- A delivery robot's battery slides in from the rear and must stay put sideways, upward and forward. This part holds it.
- Battery: 110 wide, 262 long, 86 high, edges rounded at 4 mm, 4.8 kg. It lies on a 4 mm floor plate.
- Datum: middle of the battery's front edge on the floor plate; y runs rearward, in mm.
- The floor plate has 5.5 mm holes at x ±68, y 22 and 112, reached from below only.
- Suspension dampers run along both sides: from 11 mm above the floor plate upward, keep within x ±59.
- Two 7 mm motor leads cross above the battery at x ±44, y 110, and have to be held there by clips with M5 fixings.
- A knock against a wall pushes the battery forward with about 100 N.
- Yearly need: 300.

A hat section over the battery holds it sideways and upward in one piece. I fold it from 2 mm DC01 sheet, laser cut and zinc plated. It is 130 mm long, enough to guide the battery while half of it stays free to grip and slide. Inside it leaves 0.5 mm at each side and above. Outside it is 115 mm wide, which keeps it clear of the dampers.

At the front a lip, 44 mm wide, folds down 25 mm and stops the battery. With the knock's 100 N at its lower edge, 2.5 N m on 44 x 2²/6 = 29 mm³ gives 85 MPa, which DC01 bears without bending.

The feet are 20 mm wide. Their 6.4 mm holes take M5 clinch nuts, because the screws come from below and nobody can hold a nut beside the dampers. Two 5 mm holes in the top take clinch studs for the leads' clips.

The model, in build123d:

```python
"""Battery clamp. The battery slides into it from the rear, up to its lip.

The origin lies on the floor plate in the middle of the clamp's length, 67 mm behind the battery's front edge.
BATTERY_FRONT, CLAMP_Y and LEAD_CLIP_Y are measured from the robot's wheel axle.
"""

from build123d import *

SIDES = (1, -1)  # left and right
ENDS = (-1, 1)  # front and rear
BRACKET_T = 2
CLINCH = {4: (5.4, 7.9, 2), 5: (6.4, 8.7, 2)}  # hole, body, height
BATTERY, BATTERY_FRONT, BATTERY_PLAY = (110, 262, 86), -62, 0.5
CLAMP_W, CLAMP_H = BATTERY[0] + 2 * (BATTERY_PLAY + BRACKET_T), BATTERY[2] + BATTERY_PLAY + BRACKET_T
CLAMP_L, CLAMP_FOOT, CLAMP_LIP, CLAMP_HOLES = 130, 20, (44, 25), (136, 90)
CLAMP_Y = BATTERY_FRONT + BRACKET_T + CLAMP_L / 2
LEAD_CLIP_X = 44
LEAD_CLIP_Y = 48
LEAD_CLIP_ARM = 12


def grid(dx, dy, x=0, y=0):
    """The four corners of a hole pattern."""
    return [(x + i * dx / 2, y + j * dy / 2) for i in SIDES for j in ENDS]


def mirrored(points):
    return [(s * x, y) for s in SIDES for x, y in points]


def rounded_outline(points, radii, plane=Plane.XY):
    """A polygon with a radius, or 0, at each corner."""
    with BuildSketch(plane) as outline:
        Polygon(*points, align=None)
        for point, radius in zip(points, radii):
            if radius:
                fillet(outline.vertices().sort_by_distance(point)[0], radius)
    return outline.sketch


def bent_section(plane, middle, t, r=None):
    """The section of sheet that is folded along a middle line, with r inside each bend."""
    r = t if r is None else r
    points = [Vector(p) for p in middle]
    ways = [(b - a).normalized() for a, b in zip(points, points[1:])]
    corners, radii = [], []
    for side in SIDES:
        edge = []
        for point, before, after in zip(points, [ways[0], *ways], [*ways, ways[-1]]):
            out = Vector(-(before + after).Y, (before + after).X) / (1 + before.dot(after))
            turn = before.cross(after).Z * side
            edge.append((point + out * side * t / 2, 0 if abs(turn) < 1e-6 else r if turn > 0 else r + t))
        corners += [tuple(p) for p, _ in edge[::-side]]
        radii += [radius for _, radius in edge[::-side]]
    return rounded_outline(corners, radii, plane)


def flange_section(root, out, toward, t, height):
    """A square flange: it leaves the sheet's middle plane at root, heading out, and ends height from that plane."""
    plane = Plane(root, x_dir=out, z_dir=Vector(out).cross(Vector(toward)))
    return bent_section(plane, [(-1, 0), (1.5 * t, 0), (1.5 * t, height)], t)


def hat_section(plane, width, height, foot, t):
    """A hat that stands on its two feet, width and height outside."""
    x = (width - t) / 2
    half = [(width / 2 + foot, t / 2), (x, t / 2), (x, height - t / 2)]
    return bent_section(plane, half + [(-u, v) for u, v in half[::-1]], t)


t, (lip_w, lip_h) = BRACKET_T, CLAMP_LIP
with BuildPart() as clamp:
    extrude(hat_section(Plane.XZ, CLAMP_W, CLAMP_H, CLAMP_FOOT, t), CLAMP_L / 2, both=True)
    extrude(flange_section((0, -CLAMP_L / 2, CLAMP_H - t / 2), (0, -1, 0), (0, 0, -1), t, lip_h), lip_w / 2, both=True)
    with Locations(*grid(*CLAMP_HOLES)):
        Hole(CLINCH[5][0] / 2)
    with Locations(*mirrored([(LEAD_CLIP_X - LEAD_CLIP_ARM, LEAD_CLIP_Y - CLAMP_Y)])):  # for the studs of the motor leads' clips
        Hole(5 / 2)

result = clamp.part
```
